This part joins a driven shaft to the two plates that carry a mecanum wheel's rollers. Measure from the wheel's middle plane, outboard positive.

- Plates: flat inner faces at +47.58 and -47.58, each with twelve 5.3 mm holes on a 136 circle.
- Shaft: a 94 mm flange with its face at +41.58, a 39.97 mm spigot standing 4 mm proud, and six M6 threads on an 80 circle, each midway in angle between two plate holes; their screws go in through the outer plate.
- A fixed axle tube, 88 mm across, comes in from inboard as far as -28; a bearing housing goes on from there, 88 mm across to -20 and 66 mm across to +30.5.
- The rollers sweep in to a radius of 89 mm.

Torque is 37 Nm continuous and 64 Nm peak. The wheel carries 932 N, or 1,864 N on a bad floor, at 127 mm radius. Indoors. We build 400 a year.

The fixed tube enters from one side and the shaft's flange sits near the other, so the hub is a cup: open inboard, with a floor outboard. It is turned from 6061-T6 and anodised.

The flange face and the outer plate leave 6 mm for the floor. A 40 mm bore centres it on the spigot, and floor and bore are cut in one chucking so that the wheel runs true. Six 6.6 mm holes take the M6 screws; at 64 Nm each sees 64 / 0.04 / 6 = 267 N.

The drum is 146 mm outside and 126 inside. That 10 mm wall puts the M5 threads in its middle, with 2.5 mm of metal on either side. It clears the axle tube by 19 mm and the rollers by 16 mm. The threads go 11 mm deep, over twice their diameter, since aluminium holds them. Both ends are faced 95.16 mm apart, which sets the distance between the plates. A 3 mm chamfer eases the corner between wall and floor.

CAD program (CadQuery, mm):

```python
"""Wheel hub."""

import cadquery as cq

CLEAR = {3: 3.4, 4: 4.5, 5: 5.5, 6: 6.6, 8: 9}
WHEEL_W = 102
ROLLERS = 12
PLATE_T = 3.42
PLATE_INNER = WHEEL_W / 2 - PLATE_T
HUB_D, HUB_BORE, HUB_FLOOR, HUB_PCD, HUB_THREAD, FLANGE_PCD, SPIGOT_D = 146, 126, 6, 136, 11, 80, 40
LEAD_IN = 0.5

bore = (
    cq.Workplane("XY", origin=(0, 0, -PLATE_INNER))
    .circle(HUB_BORE / 2)
    .extrude(2 * PLATE_INNER - HUB_FLOOR)
    .faces(">Z").edges().chamfer(3)
)

hub = (
    cq.Workplane("XY", origin=(0, 0, -PLATE_INNER))
    .circle(HUB_D / 2)
    .circle(SPIGOT_D / 2)
    .extrude(2 * PLATE_INNER)
    .cut(bore)
)
hub = hub.faces(">Z or <Z").edges().chamfer(LEAD_IN)
# the inner edge of the spigot hole
hub = hub.edges("%CIRCLE").edges(cq.selectors.RadiusNthSelector(0)).edges("<Z").chamfer(LEAD_IN)

hub_screws = (
    cq.Workplane("XY", origin=(0, 0, PLATE_INNER))
    .polarArray(HUB_PCD / 2, 15, 360, ROLLERS)
    .circle(5 / 2)
    .extrude(-HUB_THREAD)
)
flange_holes = (
    cq.Workplane("XY", origin=(0, 0, PLATE_INNER))
    .polarArray(FLANGE_PCD / 2, 0, 360, 6)
    .circle(CLEAR[6] / 2)
    .extrude(-HUB_FLOOR)
)

result = hub.cut(hub_screws).cut(hub_screws.mirror("XY")).cut(flange_holes)
```
